On each of two wrist joints of a robot a servo valve needs a block to stand on. Datum: x from the block's mounting face, y from its middle, depth from the valve's face.

The mounting face meets a shut-off valve, 96 wide and 48 deep. It has two work ports at y ±11.1, depth 12; a pilot port at y 0, depth 35, which needs supply pressure; and holes for two M8 screws at y ±38, depth 28. The screws come from the block's outer end.

The servo valve is to ISO 10372-04: four ports 11.1 from its centre, M8 screws at 65 × 44.4, body 80 × 60, and a 3 mm locating pin beside the pressure port, 12.7 × 9.9 from its centre. On one of the two joints a bracket lies 4 mm in front of the valve's face and reaches out to x 20; the valve's body has to clear it. Supply and return hoses arrive at the outer end, on M12 × 1.5 ports, with 17 mm spanners.

Oil at 155 bar, 7.4 l/min. Keep it light; it swings with the wrist. 500 a year.

Supply pressure has to reach two places, the servo valve and the pilot port. So I turn the valve with its pressure port toward the mounting face: one straight 5 mm hole from the pilot port then runs into the valve's own pressure hole.

The block is 96 × 48, like the shut-off valve. The servo valve's body starts at x 21, 1 mm clear of the bracket, and the block is 102 long, so the 80 mm valve stands wholly on it. It is milled from aluminium for low weight, and drilled from five sides.

The work ports are 8 mm holes, 12 mm down, that run under the valve to its A and B ports. Supply and return lie lower, near 37 to 40 mm, so the circuits don't meet. Each hose port's hole joins its valve port by a cross drilling from the side, whose M8 × 1 mouth is plugged. At 7.4 l/min the oil runs at 4.4 m/s in 6 mm ways.

The hose ports are 36 mm apart, which leaves room for the spanner.

The model, in CadQuery:

```python
"""Wrist manifold."""

import math
import cadquery as cq

VALVE_PORT, VALVE_SCREWS_AT = 11.1, [(x, y) for x in (-32.5, 32.5) for y in (-22.2, 22.2)]  # ISO 10372-04: P toward +x, T toward -x, A and B on y
VALVE_PIN_AT, VALVE_PIN_HOLE = (12.7, -9.9), (3.5, 4)  # its locating pin
SMALL_MANIFOLD, SMALL_LONG, SMALL_VALVE_BACK = (96, 48), 102, 41  # wide and thick; length; valve from the outer end
SMALL_PORT_DEEP = 12
SMALL_FEED_DEEP = 35
SMALL_SCREW_DEEP = 28
SMALL_SCREW_AT = 38
SMALL_HOSE_AT, SMALL_HOSE_DEEP, SMALL_CROSS_DEEP = 18, 37, 39.5  # the hose ports lie far enough apart for a spanner
SMALL_WAY = 6
SMALL_PORT = 12
PORT_PITCH = 1.5
PORT_THREAD, SPOT_FACE = 13, (18, 1)  # ISO 9974-1: the thread's depth, and the spot face on which a stud's soft ring seals
TAPER_THREAD = 8
PORT_RING_SEAT = (13.2, 1.5)
M8_PITCH, M8_CLEAR, M8_COUNTERBORE = 1.25, 9, 15
PAIR = (-1, 1)
FACING = {"+Z": (0, 0, 1), "+X": (1, 0, 0), "-X": (-1, 0, 0), "+Y": (0, 1, 0), "-Y": (0, -1, 0)}


def tan(degrees):
    return math.tan(math.radians(degrees))


def cut_holes(body, side, places, profile):
    """Cuts a revolved (radius, height) profile into the face that looks toward side."""
    cutter = cq.Workplane("XZ").polyline(profile).close().revolve(360, (0, 0, 0), (0, 1, 0)).val()
    for place in places:
        body = body.cut(cq.Workplane(obj=cutter.moved(cq.Location(cq.Plane(origin=place, normal=FACING[side])))))
    return body


def mouth_profile(d, seat):
    """The top of a hole, with its seat or counterbore (diameter, depth)."""
    if seat:
        return [(0, 1), (seat[0] / 2, 1), (seat[0] / 2, -seat[1]), (d / 2, -seat[1])]
    return [(0, 1), (d / 2, 1)]


def drilled(body, side, places, d, depth, seat=None):
    profile = mouth_profile(d, seat) + [(d / 2, -depth), (0, -depth - d / 2 / tan(59))]
    return cut_holes(body, side, places, profile)


def clearance(body, side, places, d, depth, seat=None):
    profile = mouth_profile(d, seat) + [(d / 2, -depth - 0.5), (0, -depth - 0.5)]
    return cut_holes(body, side, places, profile)


def tapped(body, side, places, size, thread, pitch, depth=None, seat=None):
    d = round((size - pitch) * 20) / 20
    depth = depth or thread + math.ceil(3 * pitch)
    profile = mouth_profile(size, seat) + [(size / 2, -thread), (d / 2, -thread), (d / 2, -depth), (0, -depth - d / 2 / tan(59))]
    return cut_holes(body, side, places, profile)


# A wrist manifold stands out along x from the face that carries it; the valve sits on z = 0, the block below.
wide, thick = SMALL_MANIFOLD
half = wide / 2
middle = SMALL_LONG - SMALL_VALVE_BACK

# P lies toward the mounting face, so that a straight hole joins it to the shut-off valve's pilot port.
feeds = [middle - VALVE_PORT, middle + VALVE_PORT]

plate = (
    cq.Workplane("XY", origin=(0, 0, -thick))
    .box(SMALL_LONG, wide, thick, centered=(False, True, False))
    .edges("|Z and >X")
    .fillet(2)
)

# screws
plate = clearance(plate, "+X", [(SMALL_LONG, k * SMALL_SCREW_AT, -SMALL_SCREW_DEEP) for k in PAIR], M8_CLEAR, SMALL_LONG, seat=(M8_COUNTERBORE, 8))

# work ports
plate = drilled(plate, "-X", [(0, k * VALVE_PORT, -SMALL_PORT_DEEP) for k in PAIR], SMALL_WAY + 2, middle + 1, seat=PORT_RING_SEAT)

# valve screws and pin
plate = tapped(plate, "+Z", [(middle + x, y, 0) for x, y in VALVE_SCREWS_AT], 8, 12, M8_PITCH)
plate = drilled(plate, "+Z", [(middle - VALVE_PIN_AT[0], -VALVE_PIN_AT[1], 0)], *VALVE_PIN_HOLE)

# valve ports A and B
plate = drilled(plate, "+Z", [(middle, k * VALVE_PORT, 0) for k in PAIR], SMALL_WAY, SMALL_PORT_DEEP)

# valve ports P and T, each with its gallery and cross gallery
hoses = [(SMALL_LONG, k * SMALL_HOSE_AT, -SMALL_HOSE_DEEP) for k in (1, -1)]
for place, x, side, y in zip(hoses, feeds, ("+Y", "-Y"), (half, -half)):
    plate = drilled(plate, "+Z", [(x, 0, 0)], SMALL_WAY, SMALL_CROSS_DEEP + 1)
    plate = drilled(plate, "+X", [place], SMALL_WAY, SMALL_LONG - x + 1)
    plate = tapped(plate, side, [(x, y, -SMALL_CROSS_DEEP)], TAPER_THREAD, 10, 1, depth=half + 1)

# hose ports
plate = tapped(plate, "+X", hoses, SMALL_PORT, PORT_THREAD, PORT_PITCH, seat=SPOT_FACE)

# pilot port
plate = drilled(plate, "-X", [(0, 0, -SMALL_FEED_DEEP)], SMALL_WAY - 1, feeds[0], seat=PORT_RING_SEAT)

result = plate
```
